Design the rain cover for a satellite receiver on a drone's mast, 120 a year; it must let radio signals through and come off for service. Taking the centre of the tray's rim as datum, with x aft, the rim is 122 mm long and symmetrical, with half-widths of 14.5 at x = -55, 23 at -37, 28 at 0, 29 at 37 and 21.5 at 55; a centring lip stands 2 mm above it, 1.9 mm in from the sides, and the tray's floor, 2 mm thick, lies 4 mm below it, with 2.5 mm screw holes at (45, 0) and (-26, ±16.5). The 60 × 38 mm receiver board is centred at x = 9, and its antenna, 25 mm square, reaches 7.1 mm above the rim.

Metal would blind the antenna, so the cover is PA12, sintered because 120 a year don't pay for a mould.

It is a flat dome, 16 mm high, with walls of about 1.6 mm. The sides rise almost straight for the first 5 mm, which makes room for the board's corners, then round over to shed water. About 6 mm of air stays above the antenna. The wall passes outside the tray's lip with 0.3 mm of play, so the lip centres it.

Three posts, 8 mm across, run from the dome down to the tray's floor. They take 2.2 × 6.5 mm tapping screws from below in 1.7 mm pilot holes, 5.6 mm deep. This leaves no hole in the top for rain to enter, and the posts carry the screws' pull straight to the floor rather than through the rim. A bead of silicone along the rim keeps rain out of the seam; it is cut to take the cover off, and renewed afterwards.

CAD program (build123d, mm):

```python
"""Mast cap, in the drone's coordinates: the centre of the tray's rim lies at (257, 0, 116)."""

from build123d import *

MAST_WALL = 1.6
CAP_X, CAP_SEAM, CAP_HALF_L, CAP_HALF_W = 257, 116, 61, 29
CAP_PLAN = [(-1, 0), (-0.9, 0.5), (-0.6, 0.8), (0, 0.97), (0.6, 1), (0.9, 0.74), (1, 0)]  # in half-lengths and half-widths
CAP_DOME = [(CAP_SEAM, 0), (121, 0.7), (126, 4.5), (130, 12), (132, 20)]
CAP_SCREWS, CAP_FLOOR, CAP_POST_D, CAP_PILOT = [(302, 0), (231, 16.5), (231, -16.5)], 112, 8, 1.7
ON = (Align.CENTER, Align.CENTER, Align.MIN)


def mirrored(half):
    """The whole outline from its half on the +y side."""
    return half + [(p[0], -p[1], *p[2:]) for p in half[::-1] if p[1]]


def cap_section(h, inset):
    points = [(CAP_X + x * (CAP_HALF_L - 1.4 * inset), y * (CAP_HALF_W - inset), h) for x, y in mirrored(CAP_PLAN)]
    return Face(Wire([Edge.make_spline(points, periodic=True, parameters=list(range(len(points) + 1)))]))


with BuildPart() as posts:
    with Locations(*[(x, y, CAP_FLOOR) for x, y in CAP_SCREWS]):
        Cylinder(CAP_POST_D / 2, 25, align=ON)
        Cylinder(CAP_PILOT / 2, 5.6, align=ON, mode=Mode.SUBTRACT)
    loft([cap_section(h - MAST_WALL / 2 if k else CAP_FLOOR, inset + 0.3) for k, (h, inset) in enumerate(CAP_DOME)], mode=Mode.INTERSECT)
with BuildPart() as cap:
    loft([cap_section(*row) for row in CAP_DOME])
    loft([cap_section(h - k * MAST_WALL / 4 - (0.5 if k == 0 else 0), inset + MAST_WALL) for k, (h, inset) in enumerate(CAP_DOME)], mode=Mode.SUBTRACT)
    add(posts.part)

result = cap.part
```
